- Datum: a robot's elbow axis is y, through the origin; its hand lies toward −z. This part joins elbow to wrist and serves both arms: 40 a year.
- Elbow output: face at y = 34, four M5 on a 42 circle at 45°, two 5 mm dowels at x = ±21. Its bearing takes tilting loads.
- The elbow drum, 90 across, fills y = −50 to 33. Travel ±100°.
- Wrist axis: along x at z = −150. The wrist drum is 67 across, from x = −33 to 33, and swings ±90°.
- Wrist output: face at x = 34, four M3 on a 33 circle, two 5 mm dowels at y = ±16.5. At the other end a 17 × 26 × 5 bearing sits from x = −35.5 to −40.5.
- Wires run from the centre of one output to the centre of the other.
- Light covers hang on it.
- Load: 5 kg held 390 mm from the elbow, any way up; 100 N m peak at the elbow, about its axis or, with the elbow bent, sideways from the drive that twists the arm above it.

The elbow's bearing takes tilting, so one cheek beside the drum is enough there. It is 10 mm thick: the M5 heads sink 6 and clamp on 4. The wrist gets a fork with 7 mm cheeks, one on the output and one with a 5.5 mm deep bearing seat behind a 1.5 mm lip. A cranked stem brings the load from the side of the elbow back to the middle of the wrist.

The cheek is weakest near z = −45, where it is 46 wide and a wire groove takes 9 × 6 mm out of it. With the load sideways, 49 N × 0.345 m = 17 N m; the twist drive's peak puts 100 N m × 345 / 390 = 88 N m there. The 37 mm of full thickness has a section modulus of 37 × 10² / 6 = 617 mm³, so the stress is 27 MPa under the 5 kg and 143 MPa at the peak, less than half of what 7075-T6 bears.

The groove keeps the wires inside the cheek's outline. It runs out at z = −77, where the stem slopes inward; from there they lie on the stem, under the covers, for 5 mm until a second one leads them across. I mill it from solid: both joints then come from one block, with no bolted seam between them.

The part in build123d (millimetres):

```python
"""Forearm frame."""

import math
from collections import namedtuple
from build123d import *

FOREARM = 150
SNUG = 0.01  # interference of a ball bearing, k5 and N7
LEAD_IN = 0.4
COVER = 3  # wall of a printed cover
PITCH = {2: 0.4, 2.5: 0.45, 3: 0.5, 4: 0.7, 5: 0.8, 6: 1.0, 8: 1.25}
CLEARANCE = {2: 2.4, 2.5: 2.9, 3: 3.4, 4: 4.5, 5: 5.5, 6: 6.6}
COUNTERBORE = {2: 4.4, 2.5: 5.2, 3: 6.4, 4: 8.2, 5: 9.6, 6: 11}
CAP, BUTTON, SUNK = "ISO4762", "ISO7380", "ISO10642"  # classes 12.9, 10.9 and 10.9; every screw is set with medium threadlocker
BEARINGS = {"6803": (17, 26, 5), "6804": (20, 32, 7), "6806": (30, 42, 7), "NJ1004": (20, 42, 12), "3008": (8, 22, 11)}
SEATS = {size: round(outer - SNUG, 2) for size, (_, outer, _) in BEARINGS.items()}
Screws = namedtuple("Screws", "head d length grip seats")  # a seat's z points out of the hole
DOWEL_LENGTH, DOWEL_PROUD, DOWEL_PLAY = 12, 6, 0.02  # pressed into one piece until it stands so far out; a slip fit in the other
DOWEL_SLOT = 0.5  # the dowel that clocks a joint has so much more room toward the pilot or dowel that centres it
Dowels = namedtuple("Dowels", "d seats length", defaults=[DOWEL_LENGTH])  # a seat lies in the joint's face, its z pointing toward the slip fit
OUTPUT_DOWEL = 5
Motor = namedtuple("Motor", "d stack winding gap_d bore torque stator_grams rotor_grams")
Drive = namedtuple("Drive", "name motor gear ratio rated peak speed grams flange rim body length "
                            "output deep mouth bolts flange_pcd flange_screw output_pcd output_screw board hollow")
SMALL_BOARD, LARGE_BOARD = 47, 68
Hollow = namedtuple("Hollow", "name bearing journal bore tube tube_bore rotor_ring output_ring")  # diameters round the slip ring
NARROW = Hollow("", "6804", 20, 16.5, 15.6, 13, 35.2, 22)
MEDIUM = Drive("Medium", Motor(70, 13, 5, 51, 40, 0.95, 220, 85), "strain wave", 80, 57, 100, 460, 480,
               flange=88, rim=8, body=74, length=20, output=60, deep=11, mouth=24, bolts=4,
               flange_pcd=81, flange_screw=4, output_pcd=42, output_screw=5, board=LARGE_BOARD, hollow=NARROW)
SMALL = Drive("Small", Motor(50, 14, 4, 35, 26, 0.42, 112, 49), "strain wave", 80, 15, 30, 460, 210,
              flange=66, rim=7, body=54, length=16, output=44, deep=9, mouth=20, bolts=4,
              flange_pcd=60, flange_screw=3, output_pcd=33, output_screw=3, board=SMALL_BOARD, hollow=NARROW)
Idler = namedtuple("Idler", "name bearing")
IDLER = Idler("Idler", "6803")
Fork = namedtuple("Fork", "drive gap cheek r high base half groove dome idler", defaults=[IDLER])
WRIST_FORK = Fork(SMALL, 34, 7, 28, 47, 10, 28, 14.5, 10)
ELBOW_FACE = 34
ELBOW_CHEEK = 10
ELBOW_R = 39
X, Y, Z = Vector(1, 0, 0), Vector(0, 1, 0), Vector(0, 0, 1)
ADD, CUT, KEEP = Mode.ADD, Mode.SUBTRACT, Mode.INTERSECT
HOME = Location()


def seat(at, out, x=None):
    """A frame at a point, with its z along out."""
    return Plane(origin=at, x_dir=x, z_dir=out).location


def polar(r, angle):
    return r * math.cos(math.radians(angle)), r * math.sin(math.radians(angle))


def bolt_circle(at, pcd, count, z=0):
    return [at * Pos(*polar(pcd / 2, (k + 0.5) * 360 / count), z) for k in range(count)]


def joined(arcs):
    """The face inside a row of points and three-point arcs, with straight lines between them."""
    edges = []
    for this, following in zip(arcs, arcs[1:] + arcs[:1]):
        if len(this) == 3:
            edges.append(Edge.make_three_point_arc(*this))
        if (following[0] - this[-1]).length > 1e-6:
            edges.append(Edge.make_line(this[-1], following[0]))
    return Face(Wire(edges))


def outline(*corners):
    """A sketch through corners (u, v), or (u, v, radius) where they are rounded."""
    points, arcs = [Vector(*c[:2]) for c in corners], []
    for k, (corner, p) in enumerate(zip(corners, points)):
        if len(corner) == 2:
            arcs.append([p])
            continue
        a, b = (points[k - 1] - p).normalized(), (points[(k + 1) % len(points)] - p).normalized()
        half, r = math.acos(a.dot(b)) / 2, corner[2]
        arcs.append([p + a * (r / math.tan(half)), p + (a + b).normalized() * (r / math.sin(half) - r), p + b * (r / math.tan(half))])
    return joined(arcs)


def oblong(u0, u1, v0, v1, *radius):
    return outline((u0, v0, *radius), (u1, v0, *radius), (u1, v1, *radius), (u0, v1, *radius))


def belt(*circles):
    """A sketch that runs anticlockwise round circles (u, v, radius); a negative radius is a hollow, 0 a corner."""
    pairs = zip(circles, circles[1:] + circles[:1])
    normals = [math.degrees(math.atan2(b[1] - a[1], b[0] - a[0]) - math.acos((a[2] - b[2]) / math.dist(a[:2], b[:2]))) for a, b in pairs]
    arcs = []
    for k, (u, v, r) in enumerate(circles):
        sweep = (normals[k] - normals[k - 1]) % 360 - 360 * (r < 0)
        arcs.append([Vector(u, v) + Vector(*polar(r, normals[k - 1] + sweep * t)) for t in ((0, 0.5, 1) if r else (0,))])
    return joined(arcs)


def across(axis, at):
    """The sketch plane square to an axis: u, v are y, z on x; x, z on y; x, y on z."""
    return {"x": Plane.YZ.offset(at), "y": Plane.XZ.offset(-at), "z": Plane.XY.offset(at)}[axis]


def pad(sketch, axis, start, end, mode=ADD):
    extrude(across(axis, min(start, end)) * sketch, abs(end - start), dir={"x": X, "y": Y, "z": Z}[axis], mode=mode)


def boss(seats, d, start, end, mode=ADD):
    with Locations(*[s * Pos(0, 0, (start + end) / 2) for s in (seats if isinstance(seats, list) else [seats])]):
        Cylinder(d / 2, abs(end - start), mode=mode)


def hole(seats, d, start, end):
    boss(seats, d, start, end, CUT)


def turned(*profile, at=HOME, mode=ADD):
    """A profile of corners (radius, z), revolved about the z of a frame."""
    axis = Plane(at)
    revolve(at * (Plane.XZ * outline(*profile)), Axis(axis.origin, axis.z_dir), mode=mode)


def bore(at, d, depth):
    """A seat with a lead-in chamfer, sunk into the face that a frame stands on."""
    turned((0, 0), (d / 2 + LEAD_IN, 0), (d / 2, -LEAD_IN), (d / 2, -depth), (0, -depth), at=at, mode=CUT)


def countersink(at, d):
    turned((0, 0), (1.12 * d, 0), (0, -1.12 * d), at=at, mode=CUT)


def clear(screws, sunk=0):
    """Clearance holes, counterbored for the heads over the length sunk."""
    hole(screws.seats, CLEARANCE[screws.d], -screws.grip - 0.01, 0)
    if screws.head == SUNK:
        for s in screws.seats:
            countersink(s, screws.d)
    if sunk:
        hole(screws.seats, COUNTERBORE[screws.d], 0, sunk)


def thread_end(screws):
    return -screws.length - 2 * PITCH[screws.d]


def tap(screws, through=0):
    """Tapped holes: through a wall of that thickness, or blind with the tap drill running on."""
    if through:
        hole(screws.seats, screws.d, -screws.grip, -screws.grip - through)
        return
    pitch = PITCH[screws.d]
    hole(screws.seats, screws.d, -screws.grip, thread_end(screws))
    hole(screws.seats, screws.d - pitch, -screws.grip, thread_end(screws) - 2 * pitch)


def dowel_slot(at, d, toward, through=0):
    """A slot as wide as a dowel's hole, pointing at what centres the joint."""
    r = (d + DOWEL_PLAY) / 2
    slot = seat(at.position, heading(at), toward.position - at.position) * belt((-DOWEL_SLOT / 2, 0, r), (DOWEL_SLOT / 2, 0, r))
    extrude(slot, through or DOWEL_PROUD + 0.5, dir=heading(at), mode=CUT)


def ream(dowels, through=0):
    """A link's hole and slot for two dowels: through a wall of that thickness, or blind with the drill running on."""
    first, second = dowels.seats
    hole(first, dowels.d + DOWEL_PLAY, 0, through or DOWEL_PROUD + 0.5)
    if not through:
        hole(first, dowels.d - 0.3, 0, DOWEL_PROUD + 2)
    dowel_slot(second, dowels.d, first, through)


def heading(frame, way=Z):
    return [round(v, 7) for v in (frame * Pos(way)).position - frame.position]


def cover_screws(*spots):
    """Button screws that hold a cover on the frame; each spot is a point on the frame and the way out."""
    return Screws(BUTTON, 3, 8, COVER, [seat(Vector(at) + out * COVER, out) for at, out in spots])


def output_screws(drive, at=HOME, grip=4):
    d = drive.output_screw
    return Screws(CAP, d, grip + {6: 8, 5: 6, 3: 4}[d], grip, bolt_circle(at, drive.output_pcd, drive.bolts, grip))


def output_dowels(drive, at=HOME):
    """They centre and clock the link, and carry its torque: a fork could not slide over a pilot. They are drawn out through its cheek to open it."""
    return Dowels(OUTPUT_DOWEL, [at * Pos(*polar(drive.output_pcd / 2, a + 360 / drive.bolts)) for a in (0, 180)])


def fork_output(fork):
    return seat((fork.gap, 0, 0), X, Z)


def cap_screws(fork):
    spots = [polar(fork.r - 5, a) for a in (-10, 190)]
    if fork.drive is SMALL:
        spots += [(s * (fork.half - 7), 29) for s in (1, -1)]
    return cover_screws(*[((fork.gap + fork.cheek, y, z), X) for y, z in spots])


def cheek_outline(fork, grow=0, top=None):
    top = top or fork.high
    return belt((0, 0, fork.r + grow), (fork.half + grow, top, 0), (-fork.half - grow, top, 0))


def fork_body(fork):
    """Two cheeks on a base: one is bolted to the drive and grooved for its leads, the other holds the idler bearing."""
    outer, crotch = fork.gap + fork.cheek, fork.high - fork.base
    with BuildPart() as body:
        pad(cheek_outline(fork), "x", -outer, outer)
        pad(oblong(-fork.gap, fork.gap, -fork.r - 5, crotch, *[3.2] * (fork is WRIST_FORK)), "y", -fork.r - 10, fork.r + 10, CUT)
        hole(fork_output(fork), fork.drive.mouth, 0, fork.cheek)
        clear(output_screws(fork.drive, fork_output(fork)), fork.cheek)
        ream(output_dowels(fork.drive, fork_output(fork)), fork.cheek)
        pad(oblong(-fork.groove / 2, fork.groove / 2, 0, fork.high), "x", fork.gap + 3.5, outer, CUT)
        idler = seat((-outer, 0, 0), -X)
        bore(idler, SEATS[fork.idler.bearing], fork.cheek - 1.5)
        hole(idler, BEARINGS[fork.idler.bearing][1] - 3, 0, -fork.cheek)
        caps = cap_screws(fork)
        tap(caps._replace(seats=caps.seats + [Rot(0, 0, 180) * s for s in caps.seats]), fork.cheek)
    return body.part


ELBOW_OUTPUT = seat((0, ELBOW_FACE, 0), Y, -Z)
STEM = 22
ELBOW_CAP_SCREWS = cover_screws(*[((polar(33, a)[0], ELBOW_FACE + ELBOW_CHEEK, polar(33, a)[1]), Y) for a in (90, 195, 345)])
FOREARM_SCREWS = cover_screws(*[((s * STEM, y, z), X * s) for s in (1, -1) for y, z in ((28, -66), (10, -94))])

outer, base = ELBOW_FACE + ELBOW_CHEEK, WRIST_FORK.high - FOREARM
with BuildPart() as frame:
    pad(outline((ELBOW_FACE, 40), (ELBOW_FACE, -48, 7), (14, -60, 7), (-4, base, 7), (-14, base), (-14, base - 5), (WRIST_FORK.half, base - 5), (WRIST_FORK.half, base, 12), (outer, -62), (outer, 40)), "x", -ELBOW_R, ELBOW_R)
    pad(belt((0, 0, ELBOW_R), (-STEM - 20, -52, -20), (-STEM, base, 0), (STEM, base, 0), (STEM + 20, -52, -20)), "y", -10, 50, KEEP)
    add(Pos(0, 0, -FOREARM) * fork_body(WRIST_FORK))
    hole(ELBOW_OUTPUT, MEDIUM.mouth, 0, ELBOW_CHEEK)
    clear(output_screws(MEDIUM, ELBOW_OUTPUT), ELBOW_CHEEK)
    ream(output_dowels(MEDIUM, ELBOW_OUTPUT), ELBOW_CHEEK)
    pad(oblong(-4.5, 4.5, -90, 0), "y", ELBOW_FACE + 4, outer, CUT)  # the bus runs down this groove and across the next
    pad(oblong(-ELBOW_R, ELBOW_R, -90, -82), "y", 31, outer, CUT)
    tap(ELBOW_CAP_SCREWS, ELBOW_CHEEK)
    tap(FOREARM_SCREWS)

result = frame.part
```
